- Acts as the nut for two of a servo's four M5 screws, on the hidden side of an aluminium motor plate. One goes each side of the servo.
- Datum: the servo's axis.
- Screws: 24.75 mm to the side, 49.5 mm apart.
- The servo slides 5 mm to tension a belt, and the part goes with it.
- Plate: opening for the servo's spigot, 50.1 mm wide and 5 mm longer than wide. Its side edge is 35 mm from the axis. A pocket up to 5.2 mm deep can be cut for this part.
- A cover closes the plate from behind; its inner wall is 31 mm from the axis.
- The part must stay in place with the screws out, and not turn when they are tightened.
- Clamping force about 6 kN per screw.
- 2,000 a year.

Loose nuts would turn and fall into the belt room, so one bar takes both screws on its side. It is laser-cut from 5 mm S355 plate, then drilled and tapped M5. That gives one diameter of steel thread, and the bar lies 0.2 mm below the plate's surface. Hot-rolled 5 mm steel can run more than 0.2 mm over, and the bar would then hold the cover off: use none over 5.1 mm.

It reaches from 19 to 32.5 mm from the servo's axis. The outer edge lies 1.5 mm under the cover's wall, which keeps the bar in its pocket when the screws are out. With the cover off, as it is while servo and belt are fitted, nothing else holds the bar: keep a finger on it until its first screw has caught. At 58.5 mm long it cannot turn there.

A straight inner edge would cut into the spigot's opening. The middle is therefore waisted back to 26.5 mm, which leaves 6 mm of width between the two screws and a wall in the plate. The waist is longer than the opening's curve needs, so the bar can travel its 5 mm.

CAD program (CadQuery, mm):

```python
"""Nut bar. It slides with the motor in its pocket, where the cover's rim keeps it when the screws are out."""

import math
import cadquery as cq

FINE_EDGE = 0.3
M5 = (5, 0.8)
MOTOR_PCD = 70
MOTOR_TRAVEL = 5
MOTOR_SQUARE = MOTOR_PCD * math.cos(math.radians(45))
BAR_FROM, BAR_TO, BAR_T = 19, 32.5, 5  # edges from the motor's axis; the cover's rim overlaps the outer one
BAR_END = 4.5  # past each hole
BAR_L = MOTOR_SQUARE + 2 * BAR_END
BAR_CORNER_R = 3
BAR_WAIST_R = 26.5  # leaves the opening its wall

waist = (
    cq.Workplane("XY")
    .slot2D(2 * MOTOR_TRAVEL + 2 * BAR_WAIST_R, 2 * BAR_WAIST_R, 90)
    .extrude(BAR_T)
)

# A nut bar beside the motor's axis
bar = (
    cq.Workplane("XY", origin=((BAR_FROM + BAR_TO) / 2, 0, 0))
    .box(BAR_TO - BAR_FROM, BAR_L, BAR_T, centered=(True, True, False))
    .edges("|Z")
    .fillet(BAR_CORNER_R)
    .cut(waist)
)

# the two corners where the waist meets the inner edge
bar = (
    bar.edges("|Z")
    .edges(
        cq.selectors.BoxSelector(
            (BAR_FROM - 1, -MOTOR_SQUARE / 2, 0),
            (BAR_FROM + 1, MOTOR_SQUARE / 2, BAR_T),
        )
    )
    .fillet(BAR_CORNER_R)
)

bar = (
    bar.faces("<Z")
    .workplane(origin=(MOTOR_SQUARE / 2, 0, 0))
    .rarray(1, MOTOR_SQUARE, 1, 2)
    .cskHole(M5[0], M5[0] + 2 * FINE_EDGE, 90)
)

result = bar
```
